Hoses and an optical fibre run along a robot arm in a corrugated plastic conduit, 45 mm across, and this lower half of a clamp carries it. The conduit's centre lies 34 mm above a flat seat with two M6 threads, 33 mm to each side of it, and the upper half closes on the same centre line. About a metre of filled conduit tugs on either side as the arm swings at up to 200°/s, in metal dust; three go on each arm, 60 a year.

Sixty a year don't pay for a mould, so the piece is laser-sintered in PA12, which is also kind to the conduit.

Squeezing a corrugated conduit hard enough to stop it sliding would crush it. The bore is therefore 46 mm, loose by 0.5 all round, and a rib 2 mm wide stands in one corrugation, 0.75 mm inside the conduit's outer diameter. It holds by shape.

The body is a plain block, 84 wide, 48 long and 34 high, with 11 mm left under the bore. Nylon creeps under a tight screw, so the two holes are 9.4 mm and take steel sleeves 9 mm across, which carry the clamping force to the seat. Between bore and hole 5.3 mm remains.

The part in CadQuery (millimetres):

```python
"""Conduit clamp."""

import cadquery as cq

CLAMP_UP = 34
CONDUIT = 45
CLAMP_SCREWS = [(0, -33), (0, 33)]
LIMITER_D = 9
CONDUIT_RIB = 1.5  # a rib so much narrower than its conduit stands in the corrugation

bore_r = (CONDUIT + 1) / 2
rib_r = (CONDUIT - CONDUIT_RIB) / 2

bore = (
    cq.Workplane("XZ", origin=(0, 0, CLAMP_UP))
    .polyline([(-24, 0), (-24, bore_r), (-1, bore_r), (-1, rib_r), (1, rib_r), (1, bore_r), (24, bore_r), (24, 0)])
    .close()
    .revolve(360, (0, 0), (1, 0))
)

result = (
    cq.Workplane("XY")
    .box(48, 84, CLAMP_UP, centered=(True, True, False))
    .faces(">Z")
    .workplane()
    .pushPoints(CLAMP_SCREWS)
    .hole(LIMITER_D + 0.4)
    .cut(bore)
)
```
